Two sprung guides set a pipe cutter square on the pipe before it bites. Each has to touch the pipe on both sides of the cutting plane. Design one, using its pivot and the cutting plane as datums.

- Pivot: a 60 mm long pin fixed across a carriage. Outside the carriage it measures 10.5 to 10.8 mm.
- The carriage is 41 mm wide at the pivot. Wheel pins, 13 mm outward and 35 mm down from it, stand out 22 mm from the cutting plane.
- The carriage's shoulder, 10 mm below the pivot and from 28 mm outward, stops the guide at rest. From there the carriage's edge slopes up and inward at 45 degrees, 12.5 mm from the pivot at the nearest, and stops the guide after 41 degrees.
- Pipe of 114 to 182 mm: when the cutter's wheels first touch it, its centre is 46 mm inward of the pivot and 87 to 131 mm below. It comes up to 12 mm closer during the cut, and the guide must yield.
- A torsion spring on the pivot pushes with 1.3 N m at rest, 3.9 N m after 41 degrees. Its free leg bears 10.9 mm outward and 22 mm above the pivot.
- The tool lies on its guides in a locker 80 mm high.
- Mud and casting scatter must not jam it. 4,000 a year.

The part has to straddle the carriage, so it becomes two fingers joined by a bridge across the back. Sand casting in ductile iron with a core between the cheeks makes that in one piece; only the pivot hole is drilled.

The cheeks stand 43 mm apart inside, 1 mm clear of the carriage on each side. That is loose, but paint, mud and casting scatter have to fit in it. Toward the tips each finger steps out 3 mm, to 24.5 mm from the cutting plane, and so clears the wheel pins' ends by 2.5 mm. Cheeks and fingers are 8.5 mm thick.

The fingers bend inward under the carriage to meet the pipe, with rounded tips that slide as the guide swings out. The bridge is about 6.5 mm thick, and its upper edge takes the spring's leg.

The hole is 10.9 mm, free on a pin of up to 10.8. Over the fingers the guide measures 66 mm, within the locker's 80.

The model, in CadQuery:

```python
"""Guide, from its pivot; z = 0 is the cutting plane.

It is drawn with its back along y. Turned 37 degrees clockwise about the pivot it is at rest, with outward to -x and up to +y.
"""

import math

import cadquery as cq

DRAFT = 1.5
EDGE_R = 2
GUIDE = [(-28.5, 11.5, 2.5), (-28.5, -27.5, 60), (-8, -55.5, 20), (37, -54, 7), (36, -39.5, 7), (-5.5, -42, 8), (13.5, 8.5, 9)]
CHEEK_IN, CHEEK_OUT, JOGGLE = 21.5, 30, 3
CREASE_AT, CREASE_ANGLE, CREASE_W = (-10.5, -23), -8, 4
GUIDE_BACK_AT, GUIDE_BACK_R = (38, -4), 69
GUIDE_ROOM = [(-22, 24, 3), (-22, -20, 15), (-19.5, -27, 3), (-39.5, -42, 3), (-39.5, -68, 3), (52, -68, 3), (52, 24, 3)]  # leaves the bridge
GUIDE_HOLE = 10.9
FLOOR = CHEEK_OUT + JOGGLE
ALONG = cq.Vector(math.cos(math.radians(CREASE_ANGLE)), math.sin(math.radians(CREASE_ANGLE)), 0)


def outline(corners, plane="XY"):
    """A closed polyline through (x, y, corner radius)."""
    points = [cq.Vector(x, y, 0) for x, y, _ in corners]
    sketch = cq.Workplane(plane)
    for i, (_, _, r) in enumerate(corners):
        corner = points[i]
        back = (points[i - 1] - corner).normalized()
        ahead = (points[(i + 1) % len(points)] - corner).normalized()
        half = back.getAngle(ahead) / 2
        start = corner + back * (r / math.tan(half))
        sketch = sketch.lineTo(start.x, start.y) if i else sketch.moveTo(start.x, start.y)
        if r:
            mid = corner + (back + ahead).normalized() * (r / math.sin(half) - r)
            end = corner + ahead * (r / math.tan(half))
            sketch = sketch.threePointArc((mid.x, mid.y), (end.x, end.y))
    return sketch.close()


def drafted(sketch, half):
    """The upper half of a cast slab, drafted from the parting plane."""
    return sketch.extrude(half, taper=DRAFT)


def joggle(level):
    """All that lies over the cheek at this level, and over the ramp up to the finger."""
    plane = cq.Plane(origin=(*CREASE_AT, 0), xDir=(-ALONG.y, ALONG.x, 0), normal=ALONG)
    corners = [(0, level, 3), (90, level, 0), (90, level + 10, 0), (-90, level + 10, 0), (-90, level + JOGGLE, 0), (-CREASE_W, level + JOGGLE, 3)]
    return outline(corners, plane).extrude(120, both=True)


def rim(level):
    """The edges around the joggled top, without the creases that cross it."""
    top = cq.selectors.BoxSelector((-100, -100, level - 1), (100, 100, level + 10))
    return top - cq.selectors.ParallelDirSelector(ALONG)


def guide_blank():
    """The outside of a guide: fingers set out from the cheeks, and a bevelled back."""
    back = (
        cq.Workplane("XZ", origin=(*GUIDE_BACK_AT, 0))
        .moveTo(GUIDE_BACK_R - 10, FLOOR + 1)
        .radiusArc((GUIDE_BACK_R, FLOOR - 15), 25)
        .lineTo(GUIDE_BACK_R + 5, FLOOR - 15)
        .lineTo(GUIDE_BACK_R + 5, FLOOR + 1)
        .close()
        .revolve(360, (0, 0, 0), (0, 1, 0))
    )
    return (
        drafted(outline(GUIDE), FLOOR + 1)
        .cut(joggle(CHEEK_OUT))
        .edges(rim(CHEEK_OUT))
        .fillet(1.2)
        .cut(back)
        .mirror("XY", union=True)
    )


def guide_room():
    """The core between the cheeks."""
    return (
        drafted(outline(GUIDE_ROOM), CHEEK_IN + JOGGLE + 1)
        .cut(joggle(CHEEK_IN))
        .edges(rim(CHEEK_IN))
        .fillet(EDGE_R)
        .mirror("XY", union=True)
    )


hole = cq.Workplane("XY").circle(GUIDE_HOLE / 2).extrude(FLOOR + 1, both=True)

result = guide_blank().cut(guide_room()).cut(hole)
```
